This panel closes the nose of an unmanned outdoor vehicle, 1,320 mm wide, between two side skirts; 200 are built a year, without injection tools. Heights are from the road and depths from the panel's foremost flat face: two round lamps of 104 mm sit 475 mm either side of the middle at 462 mm, their glass 10 mm proud; a camera with an M18 barrel looks out of the middle at 592 mm, its flange seated on the plane of the flat face; and four mounting pads, 30 mm wide, meet the inside 3 mm deep, 330 mm either side, at heights of 327 to 372 and 528 to 573 mm. The skirts start 67 mm back and creep forward by 4.5 mm in the sun, their crease at 322 mm and their 18 mm inward step from 578 to 598 mm must run on across the nose, the body's floor lies at 663 mm, and a number plate needs a place between the lamps.

A large, shallow shell at 200 a year suits vacuum forming over one tool. ASA keeps its colour and toughness outdoors; the wall is 3 mm after forming.

The tool draws straight forward, so every wall has to open that way. The panel therefore wraps the corners for only 62 mm. That edge still lies inside the corner's 55 mm blend, which would turn parallel to the draw at 73 mm, and so it keeps about 11° of draft. It also leaves 5 mm to the skirts, enough for their 4.5 mm.

Sloped rings, 150 mm across, rise 10 mm to meet the lamps' glass. A small hood fills the top step, so that the camera's flange seats on the plane of the flat face. The plate's place is a recess 445 x 140 mm at its mouth and 3 mm deep, with a shallow groove below it. Its walls slope, so its floor is only 427 x 122 mm, and a European plate of 520 x 110 mm is 93 mm too long for it. The mouth can't be widened to suit, because this tool also forms the rear panel, whose charge inlet needs the flat face from 241 mm off the middle. Such a plate is screwed on across the recess instead: the flat face is 790 mm wide between the lamps' rings, and bears 37 mm of the plate at each end.

Trimming sets the edges at 290 and 655 mm, the latter 8 mm under the body's floor. Routed holes of 108 and 18.6 mm leave play round lamps and camera. The areas behind the four pads stay flat.

The part in FreeCAD (millimetres):

```python
"""Front panel. The origin lies on the road, 675 behind the flat face; the nose points to -y, the left side to +x."""

import math
import FreeCAD as App
import Part
from FreeCAD import Vector

WHEELBASE, OVERHANG, HALF_WIDTH, HEIGHT = 1900, 675, 660, 655
NOSE = -OVERHANG
SIDES = (1, -1)  # left, right
SKIN = 3  # wall after forming
HEM_Z, END_HEM_Z, CREASE_Z, STEP_Z, BAND_Z = 212, 290, 322, 578, 598
TUCK, BAND_IN, CORNER, CORNER_R, BLEND, CREASE_R = 25, 18, 50, 55, 12, 40
SEAM_Y = NOSE + 62
LAMP_X, LAMP_Z, LAMP_D, RING_D, RING_H, RING_SLOPE = 475, 462, 104, 150, 10, 12
PLATE_RECESS, LEDGE, RECESS_SLOPE = (445, 140, 456, 3), (585, 16, 372, 2), 3  # width, height, z, depth
POD_FOOT, POD_TOP, END_POD_Z = 134, 85, 625
CAMERA_D = 18
END_CAMERA_Z = 592

BACK = Vector(0, 1, 0)
FRONT = Vector(0, -1, 0)


def rounded(points, radii):
    """A closed wire through the points, each corner blended with its radius (0 leaves it sharp)."""
    corners = []
    for i, (point, radius) in enumerate(zip(points, radii)):
        if radius == 0:
            corners.append((point, None, point))
            continue
        a = (points[i - 1] - point).normalize()
        b = (points[(i + 1) % len(points)] - point).normalize()
        half = a.getAngle(b) / 2
        reach = radius / math.tan(half)
        middle = point + (a + b).normalize() * (radius / math.sin(half) - radius)
        corners.append((point + a * reach, middle, point + b * reach))
    edges = []
    for i, (start, middle, end) in enumerate(corners):
        if middle is not None:
            edges.append(Part.Arc(start, middle, end).toShape())
        edges.append(Part.LineSegment(end, corners[(i + 1) % len(corners)][0]).toShape())
    return Part.Wire(edges)


def span(x0, x1, y0, y1, z0, z1):
    return Part.makeBox(x1 - x0, y1 - y0, z1 - z0, Vector(x0, y0, z0))


def mitre(rise, run):
    return math.tan(math.atan2(run, rise) / 2)


def plan(z, inset):
    x, front, back = HALF_WIDTH - inset, NOSE + inset, WHEELBASE + OVERHANG - inset
    c = CORNER - inset * (2 - math.sqrt(2))
    points = [
        (c - x, front), (x - c, front), (x, front + c), (x, back - c),
        (x - c, back), (c - x, back), (-x, back - c), (-x, front + c),
    ]
    return rounded([Vector(px, py, z) for px, py in points], [CORNER_R - inset] * 8)


def pod(top_z, depth):
    """The hood round a camera, which fills the step of the top band."""
    low = STEP_Z - 14
    front = NOSE + depth
    back = front + BAND_IN + 1

    def outline(grow, y):
        top = top_z + 0.75 * grow - 0.5 * depth
        half = lambda z: POD_FOOT / 2 - (POD_FOOT - POD_TOP) / 2 * (z - STEP_Z) / (top_z - STEP_Z) + grow - 0.5 * depth
        points = [(-half(low), low), (half(low), low), (half(top), top), (-half(top), top)]
        return Part.makePolygon([Vector(x, y, z) for x, z in points + points[:1]])

    hood = Part.makeLoft([outline(BAND_IN + 1, back), outline(0, front)], True, True)
    # all edges but those of the back and the underside
    edges = [
        e for e in hood.Edges
        if min(v.Y for v in e.Vertexes) < back - 0.1 and max(v.Z for v in e.Vertexes) > low + 0.1
    ]
    return hood.makeFillet(BLEND - depth, edges)


def lamp_ring(depth):
    shift = depth * mitre(RING_SLOPE, RING_H)
    foot, crown = (RING_D / 2 - shift, 0), (RING_D / 2 - RING_SLOPE - shift, RING_H)
    profile = [(0, -1), (foot[0] + 8, -1), (foot[0] + 8, 0), foot, crown, (0, RING_H)]
    points = [Vector(r, NOSE + depth - h, LAMP_Z) for r, h in profile]
    wire = rounded(points, [0, 0, 0, BLEND + depth, BLEND - depth, 0])
    return Part.Face(wire).revolve(Vector(0, NOSE, LAMP_Z), FRONT, 360)


def recess(width, height, z, deep, depth):
    grow = depth * mitre(RECESS_SLOPE, 1)

    def outline(out, y):
        x, h = width / 2 + out, height / 2 + out
        points = [Vector(-x, y, z - h), Vector(x, y, z - h), Vector(x, y, z + h), Vector(-x, y, z + h)]
        return rounded(points, [RECESS_SLOPE * (deep + 0.5) + out] * 4)

    floor = outline(grow - RECESS_SLOPE * deep, NOSE + depth + deep)
    mouth = outline(grow + 1, NOSE + depth - 1 / RECESS_SLOPE)
    return Part.makeLoft([floor, mouth], True, True)


def skin_body(depth):
    """All that lies more than depth under the outer face; it runs on past rim and hem, as the forming tools do."""
    past, slope = 40, TUCK / (CREASE_Z - HEM_Z)
    tuck, step = depth * mitre(CREASE_Z - HEM_Z, TUCK), depth * mitre(BAND_Z - STEP_Z, BAND_IN)
    levels = [
        (HEM_Z - past, TUCK + past * slope + depth * math.hypot(1, slope)),
        (CREASE_Z + tuck, depth),
        (STEP_Z - step, depth),
        (BAND_Z - step, BAND_IN + depth),
        (HEIGHT + past, BAND_IN + depth),
    ]
    body = Part.makeLoft([plan(z, inset) for z, inset in levels], True, True)
    for z, radius in ((CREASE_Z + tuck, CREASE_R - depth), (STEP_Z - step, BLEND - depth), (BAND_Z - step, BLEND + depth)):
        body = body.makeFillet(radius, [e for e in body.Edges if abs(e.CenterOfMass.z - z) < 0.1])
    boss = lamp_ring(depth)
    bosses = [boss.translated(Vector(s * LAMP_X, 0, 0)) for s in SIDES]
    body = body.fuse([pod(END_POD_Z, depth)] + bosses).removeSplitter()
    return body.cut([recess(*sizes, depth) for sizes in (PLATE_RECESS, LEDGE)])


END_HOLES = [(LAMP_D + 4, s * LAMP_X, LAMP_Z) for s in SIDES] + [(CAMERA_D + 0.6, 0, END_CAMERA_Z)]
box = span(-700, 700, NOSE - 20, SEAM_Y, END_HEM_Z, HEIGHT)

outer, inner = skin_body(0), skin_body(SKIN)
panel = outer.common(box).cut(inner)
holes = [Part.makeCylinder(d / 2, 140, Vector(across, NOSE - 70, z), BACK) for d, across, z in END_HOLES]

result = panel.cut(holes)
Part.show(result)
```
